Under a bath's loose lid, a shallow part must nest in the tank's mouth, to keep the lid in place and shield its rubber from splashes. Datum: midway between the lid's two screws, at deck level; x forward, in mm.

- Tank walls: x 81 in front, y ±85 at the sides, corner radius 35. They flare outward by a 6 mm radius just below the deck, whose edge is at x 88.
- A fixed plate ends at x -87 behind.
- The lid's rubber lies at z 0 and should be met all round, except at the corners.
- Two M3 screws at y ±55 hold the part against spacers that end at z -2.5.
- A control head overhangs the lid's rear, so the lid leaves forward, rising at 25°.
- -40 to 200 °C; water, glycol, alcohol, silicone oil.
- 2,500 a year.

This is a shallow tray of 0.8 mm 304 stainless, laser cut and bent, with its floor 3.3 mm below the deck. Its rims rise to the rubber's level.

The front rim decides the shape. The lid leaves at 25°, so this rim slopes at 25° too and moves along its own line. Its underside starts at x 80 mm and rises by 2.57 mm; the sheet's thickness makes up the rest of the height. It ends 2.57 / tan 25° = 5.5 mm further on, at x 85.5 mm, before the deck's edge at 88 mm. The other rims slope at 45°.

At the sides the floor is 170 mm wide, which leaves about 1.4 mm to the flared mouth: loose enough to drop in, close enough to stop the lid wandering.

Straight bends cannot follow the tank's 35 mm corners. The rims therefore end where the front corners begin, and the floor is cut off obliquely there. That makes the front rim 100 mm long. At the rear this would be too short: the tank's sides run straight on under the plate, and 35 mm of rubber at each end would not be met. The rear rim is therefore 166 mm long, which leaves 2 mm at each end for the bends.

The model, in build123d:

```python
"""Lid plug. The brief's datum lies at x 311, y 0, z 500 here; the axes point the same way."""

from math import cos, radians, tan
from build123d import *

DECK_Z = 500
M3_CLEAR = 3.4
TANK_X = 227
TANK = (330, 170)
TANK_R = 35
SEAL_T = 2.5
SLAB_T = 8
LID_Z = DECK_Z + SEAL_T + SLAB_T
PLUG_T, LID_SPACER_L, LID_LIFT = 0.8, 13, 25  # the plug nests in the tank's mouth, and its front slopes as the lid lifts
PLUG_Z = LID_Z - LID_SPACER_L - PLUG_T
HANDLE_X = 311
HANDLE_SCREWS = [(HANDLE_X, y) for y in (-55, 55)]
PLATE_X = (14, 224)
CUT = Mode.SUBTRACT


def level(z):
    return Plane.XY.offset(z)


def rods(plane, d, spots, length, taper=0, mode=Mode.ADD):
    with BuildSketch(plane) as sketch, Locations(*spots):
        Circle(d / 2)
    extrude(sketch.sketch, length, taper=taper, mode=mode)


def holes(plane, d, spots, reach=2):
    rods(plane.offset(-reach), d, spots, 2 * reach, mode=CUT)


def prism(plane, corners, half, mode=Mode.ADD):
    with BuildSketch(plane) as sketch:
        Polygon(*corners, align=None)
    extrude(sketch.sketch, half, both=True, mode=mode)


def folded(plane, corners, t, start, end):
    """Sheet bent round outside corners that run anticlockwise; the inside radius is one thickness."""
    with BuildSketch(plane.offset(start)) as section:
        with BuildLine():
            FilletPolyline(*corners, radius=2 * t)
            offset(amount=t, side=Side.LEFT)
        make_face()
    extrude(section.sketch, end - start, dir=plane.z_dir)


def ramp(foot, way, angle):
    rise = DECK_Z - PLUG_Z - PLUG_T * cos(radians(angle))
    return [(foot, PLUG_Z), (foot + way * rise / tan(radians(angle)), PLUG_Z + rise)][::way]

rear, front, side = PLATE_X[1] + 6, TANK_X + TANK[0] / 2 - 1, TANK[1] / 2
corner_x, corner_y = TANK_X + TANK[0] / 2 - TANK_R, side - TANK_R
with BuildPart() as part:
    # The rear rim is longer than the front one, as the tank has no round corners there
    folded(Plane.XZ, ramp(rear, -1, 45) + [(corner_x, PLUG_Z)], PLUG_T, 2 - side, side - 2)
    folded(Plane.XZ, [(rear + 2, PLUG_Z)] + ramp(front, 1, LID_LIFT), PLUG_T, -corner_y, corner_y)
    folded(Plane.YZ, ramp(-side, -1, 45) + ramp(side, 1, 45), PLUG_T, rear + 2, corner_x)
    prism(level(PLUG_Z + PLUG_T / 2), [(corner_x, 2 - side), (front - 2, -corner_y), (front - 2, corner_y), (corner_x, side - 2)], PLUG_T / 2)
    holes(level(PLUG_Z), M3_CLEAR, HANDLE_SCREWS)

result = part.part
```
